The pendulum of a small clockwork needs something to hang on: one part per toy, 300 a year. Take the pendulum's axis as origin, with depth measured from the inner face of the brass rear plate toward the back.

The pendulum's fork swings up to 32° in all. It is 10.6 mm wide, from depth 2.7 to 13.3, with 1.6 mm holes through both prongs. A brass arm reaches to the axis at depth 1.2 to 2.4. The plate itself, depth 0 to 1.2, can be drilled 10.5 mm to the side and 19 mm below the axis. Both are brass and can be soldered. The pendulum weighs 35 g; count on 3.5 N in a jolt, at depth 9.5. The fork must not slide off. The back wall is at depth 18.8.

A single stud in the 1.2 mm arm would have little hold, and the fork could slide off its end. So I bend one 1.5 mm wire into a staple. One leg is the pendulum's pivot and ends in the arm. The other runs back to the plate and braces it. The legs are 21.7 mm apart, the distance between the two holes.

The bends have a 2 mm radius and begin at depth 13.6, which leaves the fork 0.3 mm at each side. The staple's back reaches about 16.4, so it clears the wall by over 2 mm.

Even without the brace, 3.5 N at 7.1 mm from the arm gives 25 / 0.33 = 75 MPa. Mild steel is enough, and it bends and solders easily. The fork goes on the pivot leg before both ends are soldered.

The part in FreeCAD (millimetres):

```python
"""Hanger wire. One leg is the pendulum's stud, the other braces it to the plate.

The origin is the middle of the brace's hole, on the plate's inner face; x runs to the pendulum's axis, 21.7 away, and z is the depth toward the back.
"""

import FreeCAD as App
import Part
from FreeCAD import Vector

BOX_W = 74
WALL = 6
INSIDE_W = BOX_W - 2 * WALL
BOTTOM_PLAY = 0.3
CLEAT_L = INSIDE_W - 2 * BOTTOM_PLAY
UPRIGHT_T = 6
HANGER_AT, BRACE_AT = (5, 49, 0), (-5.5, 30, 0)
LUG_RISE = 3.7
PLATE_T = 1.2
PLATE_GAP = 32
UPRIGHT_FACE = UPRIGHT_T - CLEAT_L / 2
FRONT_PLATE = UPRIGHT_FACE + LUG_RISE
REAR_PLATE = FRONT_PLATE + PLATE_T + PLATE_GAP
HANGER_D = 1.5
HANGER_R = 2
PENDULUM_Z = 21.7
STIRRUP_W = 10.6
STIRRUP_OFF = 1.5


def bend(d, at, heading, hub):
    """A quarter turn of the wire about the y direction through hub."""
    section = Part.Face(Part.Wire(Part.makeCircle(d / 2, at, heading)))
    return section.revolve(hub, Vector(0, 1, 0), 90)


HANGER_SPAN = (Vector(*HANGER_AT) - Vector(*BRACE_AT)).Length
HANGER_OUT = PENDULUM_Z + STIRRUP_W / 2 - STIRRUP_OFF + 0.3 - REAR_PLATE

X, Z = Vector(1, 0, 0), Vector(0, 0, 1)
top = HANGER_OUT + HANGER_R

brace = Part.makeCylinder(HANGER_D / 2, HANGER_OUT, Vector(0, 0, 0), Z)
brace_bend = bend(HANGER_D, Vector(0, 0, HANGER_OUT), Z, Vector(HANGER_R, 0, HANGER_OUT))
back = Part.makeCylinder(HANGER_D / 2, HANGER_SPAN - 2 * HANGER_R, Vector(HANGER_R, 0, top), X)
stud_bend = bend(HANGER_D, Vector(HANGER_SPAN - HANGER_R, 0, top), X,
                 Vector(HANGER_SPAN - HANGER_R, 0, HANGER_OUT))
stud = Part.makeCylinder(HANGER_D / 2, HANGER_OUT - PLATE_T, Vector(HANGER_SPAN, 0, PLATE_T), Z)

result = brace.multiFuse([brace_bend, back, stud_bend, stud]).removeSplitter()
Part.show(result)
```
